Design one lever, jaw to handle, of long-reach gripping pliers; we need 20,000 a year. Measured from the pivot axis, the opposite lever has a 17 mm disc and a 17.5 mm pocket, each half of a head 10 mm thick and 21 mm wide, a heel and shoulder allowing 30 degrees of opening, and a jaw that runs 70 mm, then turns 38 degrees toward the pivot pin's head (18 mm middle radius) for 29 mm, with 120 degree tooth gaps every 1.4 mm from its tip; the pin is 7.47 mm across, with a flush 9.4 mm, 90 degree head. A hand squeezes 147 mm behind the axis, 200 N daily and 400 N rarely, through a 1.5 mm soft coat; the closed handles may be 70 mm across, and the pair must work in oil, 150 mm deep through a 30 mm slot.

The jaw leaves the handle's plane, so I drop forge the lever in 42CrMo4 with the bend in it, then mill the joint and teeth and harden to 48 HRC.

The disc and pocket copy the opposite lever's, so the two nest within 10 mm. A 7.5 mm bore leaves 0.03 mm of play on the pin. The tooth gaps start half a pitch, 0.7 mm, from the tip, so the crests between them enter the other jaw's gaps.

The shoulder meets the disc over about 9.3 by 5 mm. At 400 N that is 400 × 142 / 72 mm³ = 790 MPa before corner effects, so the corners are rounded: R2 at the jaw's root, R1.6 elsewhere. They will still yield locally at that load, which needs a test.

The shank is 7.5 by 9 mm and leaves at only 3 degrees, to stay slim in the slot. Behind it the handle kinks out and bows back to give the hand room. Its sides have 5 degrees of forging draft.

CAD program (FreeCAD, mm):

```python
"""Upper half."""

import FreeCAD as App
import Part
from FreeCAD import Vector
from math import cos, radians, sin, sqrt, tan

HEAD_W, HEAD_T = 21, 10
HEAD_FRONT, HEAD_BACK = -20, 10.2  # the square part, out of which nose and neck blend
FLAT_FRONT, FLAT_BACK = -48, 18  # the head's ground flats run out between these
EDGE_BREAK = 0.3
CORNER_CUT = 1.5  # the outer corners of heel and shoulder, on the pocket's side
DISC_D, POCKET_D = 17, 17.5
LAP_PLAY = 0.015  # between the two discs
OPENING = 30  # each shoulder crosses its notch and meets the other half's heel
CORNER_R = 1.6  # the cutter rounds the corners round the disc
ROOT_R = 2  # where the jaw's face pulls on the disc, against cracks in the quench and in use
SHOULDER_GAP = 2.6
JAW_GAP = 0.25  # hairline between the plain faces when the tips meet
BEND_X, BEND_R, BEND = -70, 18, 38
TIP_L = 29
NOSE_ROWS = [  # distance from the tip, height at the teeth, width, height at the bevel, bevel, crown of the flank
    (0, 3.4, 2.9, 2.2, 0.3, 0.1),
    (11, 5.5, 5.3, 3.4, 0.3, 0.2),
    (23, 7.2, 7.2, 4.8, 0.4, 0.3),
    (29, 7.8, 7.9, 6, 0.7, 0.3),
    (35, 8.2, 8.5, 7.2, 1.2, 0.3),
    (49, 9.1, 9.6, 8.7, 1.5, 0.3),
    (64, 10.1, 10.4, 10, 0.7, 0.3),
    (79, 10.6, 10.9, 10.6, 0.3, 0.3),
]
TOOTH_PITCH, TOOTH_ANGLE, TOOTH_COUNT = 1.4, 120, 38
TOOTH_SLOPE = tan(radians(TOOTH_ANGLE / 2))
CREST = 0.15  # the crests stand past the middle, in the gaps of the other jaw
TOOTH_SINK = 0.004  # the gaps deepen so much per mm from the tip, so that the tips meet first
SHANK_START, SHANK_ANGLE, SHANK_L = (9, 5), 3, 93
KINK_R, KINK = 16, 33.5
BOW_R, BOW = 70, 60
NECK_ROWS = [  # distance along the shank, inner side, outer side, height, fullness of the outer corners
    (0, 5.2, 6.8, 12, 0.85),
    (3, 5.2, 6.4, 11.5, 0.75),
    (6, 4.6, 4.9, 10.1, 0.55),
    (9, 3.9, 3.9, 9.2, 0.4),
]
NECK_L = 12
HANDLE_H = 9
SHANK_W, END_W = 7.5, 5.5  # the steel runs on to the end of the grip
STEEL_FULL = (0.85, 0.4)  # fullness of the inner and outer corners; 1 is nearly square
FORGE_DRAFT = 5
SINK_D = 9.5
PIVOT_D = 7.5


def polar(radius, angle):
    return Vector(radius * cos(radians(angle)), radius * sin(radians(angle)), 0)


def point_and_tangent(edge, place):
    """At that share of the length of a line or arc."""
    u = edge.FirstParameter + place * (edge.LastParameter - edge.FirstParameter)
    return edge.valueAt(u), edge.tangentAt(u)


def edges_along(shape, axis):
    return [e for e in shape.Edges if abs(e.tangentAt(e.FirstParameter).dot(axis)) > 0.999]


def loft_solid(wires):
    return Part.makeLoft(wires, True, False, False, 8)


def nose_path():
    """The middle line of the nose, from its tip."""
    bend = Vector(BEND_X, 0, 0)
    tangent_l = BEND_R * tan(radians(BEND / 2))
    to_tip = Vector(-cos(radians(BEND)), 0, sin(radians(BEND)))
    tip = bend + to_tip * TIP_L
    arc_start = bend + to_tip * tangent_l
    arc_end = Vector(BEND_X + tangent_l, 0, 0)
    arc_mid = arc_end + Vector(-sin(radians(BEND / 2)), 0, 1 - cos(radians(BEND / 2))) * BEND_R
    return [
        Part.makeLine(tip, arc_start),
        Part.Arc(arc_start, arc_mid, arc_end).toShape(),
        Part.makeLine(arc_end, Vector(HEAD_FRONT, 0, 0)),
    ]


def nose_plane(distance):
    """Square to the nose, with x across the jaw."""
    path = nose_path()
    while len(path) > 1 and distance > path[0].Length:
        distance -= path.pop(0).Length
    origin, tangent = point_and_tangent(path[0], min(distance / path[0].Length, 1))
    across = Vector(0, 1, 0)
    return App.Placement(origin, App.Rotation(across, tangent.cross(across), tangent, "ZXY"))


def nose_section(distance, height, width, outer_height, bevel, crown):
    """A trapezium with bevelled outer corners and a crowned flank."""
    flank = crown - width
    # the sides run on past the crests, which are cut flat later
    slope = (height - outer_height) / 2 / (CREST - flank - bevel)
    upper = [
        (2 * CREST, height / 2 + slope * CREST),
        (flank + bevel, outer_height / 2),
        (flank, outer_height / 2 - bevel),
    ]
    lower = [(x, -y) for x, y in upper]
    plane = nose_plane(distance)
    points = [plane.multVec(Vector(x, y, 0)) for x, y in [*lower[::-1], *upper]]
    crowned = Part.Arc(points[-1], plane.multVec(Vector(-width, 0, 0)), points[0]).toShape()
    return Part.Wire([*Part.makePolygon(points).Edges, crowned])


def nose_lofts():
    """Tip, bend and straight part, through a face at each row."""
    sections = [nose_section(*row) for row in NOSE_ROWS]
    return [loft_solid(rows) for rows in (sections[:3], sections[2:5], sections[4:])]


def tooth_gaps():
    """Distance from the tip and depth of each gap. The two jaws are half a pitch apart."""
    places = [(i + 0.5) * TOOTH_PITCH for i in range(TOOTH_COUNT)]
    return [(s, TOOTH_PITCH / 4 / TOOTH_SLOPE + TOOTH_SINK * s) for s in places]


def plain_from():
    """The x of the last gap, where the plain face begins."""
    return nose_plane(tooth_gaps()[-1][0]).Base.x


def handle_path():
    """Straight shank, kink and bow."""
    start = Vector(*SHANK_START, 0)
    shank_end = start + polar(SHANK_L - KINK_R * tan(radians(KINK / 2)), SHANK_ANGLE)
    kink_center = shank_end + polar(KINK_R, SHANK_ANGLE + 90)
    kink_mid, kink_end = [kink_center + polar(KINK_R, SHANK_ANGLE - 90 + a) for a in (KINK / 2, KINK)]
    heading = SHANK_ANGLE + KINK
    bow_center = kink_end + polar(BOW_R, heading - 90)
    bow_mid, bow_end = [bow_center + polar(BOW_R, heading + 90 - a) for a in (BOW / 2, BOW)]
    return (
        Part.makeLine(start, shank_end),
        Part.Arc(shank_end, kink_mid, kink_end).toShape(),
        Part.Arc(kink_end, bow_mid, bow_end).toShape(),
    )


def handle_plane(edge, place):
    """Square to the handle, with x outward and y up."""
    origin, tangent = point_and_tangent(edge, place)
    up = Vector(0, 0, 1)
    return App.Placement(origin, App.Rotation(up.cross(tangent), up, tangent, "ZXY"))


def bar_section(plane, inner, outer, height, fullness):
    """One curve above and one below, which lean in from the parting line by the draft."""
    lean = height / 2 * tan(radians(FORGE_DRAFT))
    inside = (-inner, lean - inner, fullness[0])
    outside = (outer, outer - lean, fullness[1])
    curves = []
    for top, first, last in ((height / 2, inside, outside), (-height / 2, outside, inside)):
        halves = [
            [(side, 0), (side + (corner - side) * full, top * full), (corner, top), (corner * full, top)]
            for side, corner, full in (first, last)
        ]
        # knots in this proportion make the joint in the middle smooth
        before, after = [abs(corner * full) for side, corner, full in (first, last)]
        curve = Part.BSplineCurve()
        curve.buildFromPolesMultsKnots(
            [plane.multVec(Vector(x, y, 0)) for x, y in halves[0] + halves[1][::-1]],
            [5, 3, 5],
            [0, before, before + after],
            False,
            4,
        )
        curves.append(curve.toShape())
    return Part.Wire(curves)


def handle(start):
    """The handle from that distance along the shank to its round end."""
    shank, kink, bow = handle_path()

    def section(edge, place, width):
        return bar_section(handle_plane(edge, place), width / 2, width / 2, HANDLE_H, STEEL_FULL)

    length = shank.Length
    straight = Part.Face(section(shank, start / length, SHANK_W)).extrude(polar(length - start, SHANK_ANGLE))
    kink_center = kink.valueAt(kink.FirstParameter) + polar(KINK_R, SHANK_ANGLE + 90)
    bent = Part.Face(section(kink, 0, SHANK_W)).revolve(kink_center, Vector(0, 0, 1), KINK)
    bowed = loft_solid([section(bow, i / 4, SHANK_W + (END_W - SHANK_W) * (i / 4) ** 2) for i in range(5)])

    # the upper half of the last section, turned about its parting line
    upper = max(section(bow, 1, END_W).Edges, key=lambda e: e.CenterOfMass.z)
    parting = Part.makeLine(upper.valueAt(upper.LastParameter), upper.valueAt(upper.FirstParameter))
    end = Part.Face(Part.Wire([upper, parting]))
    at = handle_plane(bow, 1)
    rounded = end.revolve(at.Base, at.Rotation.multVec(Vector(1, 0, 0)), 180)

    return [straight, bent, bowed, rounded]


def neck():
    """The forged swell of the shoulder, running down into the shank."""
    shank = handle_path()[0]
    rows = [*NECK_ROWS, (NECK_L, SHANK_W / 2, SHANK_W / 2, HANDLE_H, STEEL_FULL[1])]
    return loft_solid(
        [
            bar_section(handle_plane(shank, s / shank.Length), inner, outer, height, (STEEL_FULL[0], full))
            for s, inner, outer, height, full in rows
        ]
    )


HEEL_CORNER = polar(HEAD_W / 2 / cos(radians(OPENING / 2)), 270 - OPENING / 2)


def head_layer(with_disc, height):
    """Jaw heel and shoulder, joined by the disc or parted by the pocket."""
    radius = (DISC_D if with_disc else POCKET_D) / 2
    # where jaw and shoulder meet the circle
    root = Vector(-sqrt(radius**2 - (JAW_GAP / 2) ** 2), -JAW_GAP / 2, 0)
    notch = Vector(sqrt(radius**2 - (SHOULDER_GAP / 2) ** 2), SHOULDER_GAP / 2, 0)
    heel = polar(radius, 270 - OPENING / 2)
    shoulder = polar(radius, 90 - OPENING / 2)

    jaw_side = Part.makePolygon(
        [heel, HEEL_CORNER, Vector(HEAD_FRONT, -HEAD_W / 2, 0), Vector(HEAD_FRONT, -JAW_GAP / 2, 0), root]
    ).Edges
    shoulder_side = Part.makePolygon(
        [shoulder, HEEL_CORNER * -1, Vector(HEAD_BACK, HEAD_W / 2, 0), Vector(HEAD_BACK, SHOULDER_GAP / 2, 0), notch]
    ).Edges

    def arc(start, angle, end):
        return Part.Arc(start, polar(radius, angle), end).toShape()

    if with_disc:
        outlines = [[*jaw_side, arc(root, 135, shoulder), *shoulder_side, arc(notch, 315, heel)]]
    else:
        outlines = [[*jaw_side, arc(root, 225, heel)], [*shoulder_side, arc(notch, 45, shoulder)]]

    def is_corner(edge):
        center = edge.CenterOfMass
        return abs(sqrt(center.x**2 + center.y**2) - radius) < 0.01 and center.x > -radius / 2

    up = Vector(0, 0, 1)
    layer = Part.makeCompound([Part.Face(Part.Wire(edges)).extrude(up * height) for edges in outlines])
    layer = layer.makeFillet(CORNER_R, [e for e in edges_along(layer, up) if is_corner(e)])
    root_edge = min(edges_along(layer, up), key=lambda e: (e.CenterOfMass - root).Length)
    layer = layer.makeFillet(ROOT_R, [root_edge])
    return layer.translated(up * (LAP_PLAY / 2))


# nose and neck, with the plain faces of jaw and shoulder and room for the joint
part = neck().multiFuse(nose_lofts())
part = part.cut(
    [
        # above the crests
        Part.makeBox(100, HEAD_W, 4 * HEAD_T, Vector(HEAD_FRONT - 100, CREST, -2 * HEAD_T)),
        Part.makeBox(-plain_from(), SHOULDER_GAP, 2 * HEAD_T, Vector(plain_from(), -JAW_GAP / 2, -HEAD_T)),
        Part.makeBox(FLAT_BACK, SHOULDER_GAP, 2 * HEAD_T, Vector(0, -SHOULDER_GAP / 2, -HEAD_T)),
        Part.makeBox(HEAD_BACK, 2 * HEAD_W, 2 * HEAD_T, Vector(0, -HEAD_W, -HEAD_T)),
    ]
)

# lap joint: the disc above, the pocket below
disc = head_layer(True, (HEAD_T - LAP_PLAY) / 2)
disc = disc.cut(Part.makeCylinder(PIVOT_D / 2, 2 * HEAD_T, Vector(0, 0, -HEAD_T)))
disc = disc.cut(Part.makeCone(0, SINK_D / 2, SINK_D / 2, Vector(0, 0, (HEAD_T - SINK_D) / 2)))
pocket = head_layer(False, -(HEAD_T + LAP_PLAY) / 2)
part = part.fuse(disc).fuse(pocket)

# the cut corners of heel and shoulder
for side in (1, -1):
    origin = HEEL_CORNER * side + Vector(0, 0, CORNER_CUT - HEAD_T / 2)
    normal = polar(side, -45) + Vector(0, 0, -1)
    part = part.cut(Part.makeCylinder(3 * CORNER_CUT, CORNER_CUT, origin, normal))

# the head's four flats and their broken edges
flat_l = FLAT_BACK - FLAT_FRONT
around = Part.makeBox(flat_l, 2 * HEAD_W, 2 * HEAD_T, Vector(FLAT_FRONT, -HEAD_W, -HEAD_T))
head = Part.makeBox(flat_l, HEAD_W, HEAD_T, Vector(FLAT_FRONT, -HEAD_W / 2, -HEAD_T / 2))
head = head.makeChamfer(EDGE_BREAK, edges_along(head, Vector(1, 0, 0)))
part = part.cut(around.cut(head))

# cross teeth, square to the nose all through the bend
gaps = []
for distance, depth in tooth_gaps():
    at = nose_plane(distance)
    corners = [(-depth, 0), (1 - depth, -TOOTH_SLOPE), (1 - depth, TOOTH_SLOPE), (-depth, 0)]
    outline = Part.makePolygon([at.multVec(Vector(x, -HEAD_T, z)) for x, z in corners])
    gaps.append(Part.Face(outline).extrude(at.Rotation.multVec(Vector(0, 2 * HEAD_T, 0))))
part = part.cut(gaps)

result = part.multiFuse(handle(NECK_L)).removeSplitter()
Part.show(result)
```
